This pin carries a 7.2 kg outdoor fuse cutout on a crossarm bracket, whose level seat is 40 mm wide and takes one M12 or 1/2 in bolt; 30,000 are needed a year. Its other end is cemented into a blind cavity in the insulator, 26 mm across and square to the insulator's axis, with its mouth 40 mm from that axis and its floor 13 mm beyond it; the sheds above and below reach 44 mm from the axis, and the insulator's top must lean 20 degrees forward. The worst load is 200 N straight down, 240 mm in front of the insulator's middle, together with the product's weight about 45 mm in front of it, in rain and frost.

The pin has to turn a round cemented shank into a level flat, so I forge it from S355 and hot-dip galvanise it. The shank is 18 mm thick, which leaves 4 mm of cement all round. Three pairs of cross notches, 1.5 mm deep, lock its last 45 mm against pulling and turning. The 20 degree lean is forged in at the knee, clear of the sheds.

The flat is as wide as the seat, 40 mm, and 10 mm thick, with a 14 mm hole for either bolt, 35 mm from the knee. The hole is then about 100 mm behind the insulator's middle, so the load gives 200 N x 0.34 m = 68 N m and the weight about 10. With 360 mm³ left beside the hole the stress is about 215 MPa, against a yield of 355. The flat's edges slope 2.5 mm each way from the parting line, so that it leaves the die.

CAD program (build123d, mm):

```python
"""Mounting pin. Origin at the knee; the flat lies level, as it does on the crossarm bracket."""

from build123d import *

MID_LEVEL = 37
ROD_D = 18
BURIED = 45
PAD_T = 10
PAD_R = 3
LEAN, KNEE_X = 20, 70
MOUNT_W, MOUNT_TAPER, MOUNT_AT = 40, 14, 35  # as wide as the crossarm bracket's strap
MOUNT_HOLE = 14  # IEEE C37.42 type B bracket, M12 or 1/2 in bolt
DOWN = (Align.CENTER, Align.CENTER, Align.MAX)


def ray(length, angle):
    return Vector(length, 0).rotate(Axis.Z, angle)


def xz(point, y=0):
    return Vector(Vector(point).X, y, Vector(point).Y)


def anchor():
    """The corrugated end of a rod"""
    with BuildPart() as rod:
        Cylinder(ROD_D / 2, BURIED, align=DOWN)
        with BuildSketch(Plane.XZ), Locations((0, -BURIED / 2)), GridLocations(ROD_D + 13, 12, 2, 3):
            Circle(8)
        extrude(amount=ROD_D, both=True, mode=Mode.SUBTRACT)
    return rod.part


def flat_section(width):
    """A forged flat, its edges drafted from the parting."""
    side = [(width / 2 - 2.5, -PAD_T / 2), (width / 2, 0), (width / 2 - 2.5, PAD_T / 2)]
    with BuildSketch() as section:
        Polygon(*side, *[(-x, -y) for x, y in side], align=None)
        fillet([v for v in section.vertices() if abs(v.Y) > 1], PAD_R)
    return section.sketch


rod = anchor()
shank = Plane.YZ.rotated((0, LEAN, 0))
with BuildPart() as pin:
    with BuildSketch(Plane.YZ.offset(-MOUNT_TAPER)) as pad:
        add(flat_section(MOUNT_W))
    with BuildSketch(shank) as knee:
        Circle(ROD_D / 2)
    loft()
    extrude(knee.sketch, KNEE_X - MID_LEVEL)
    extrude(pad.sketch, MOUNT_AT - MOUNT_TAPER, dir=(-1, 0, 0))
    with BuildSketch(Plane.YZ.offset(-MOUNT_AT)):
        add(flat_section(MOUNT_W))
        split(bisect_by=Plane.YZ)
    revolve(axis=Axis((-MOUNT_AT, 0, 0), (0, 0, 1)), revolution_arc=180)
    with Locations(Location(xz(ray(KNEE_X - MID_LEVEL, -LEAN)), (0, LEAN - 90, 0))):
        add(rod)
    with Locations((-MOUNT_AT, 0, 0)):
        Hole(MOUNT_HOLE / 2)

result = pin.part
```
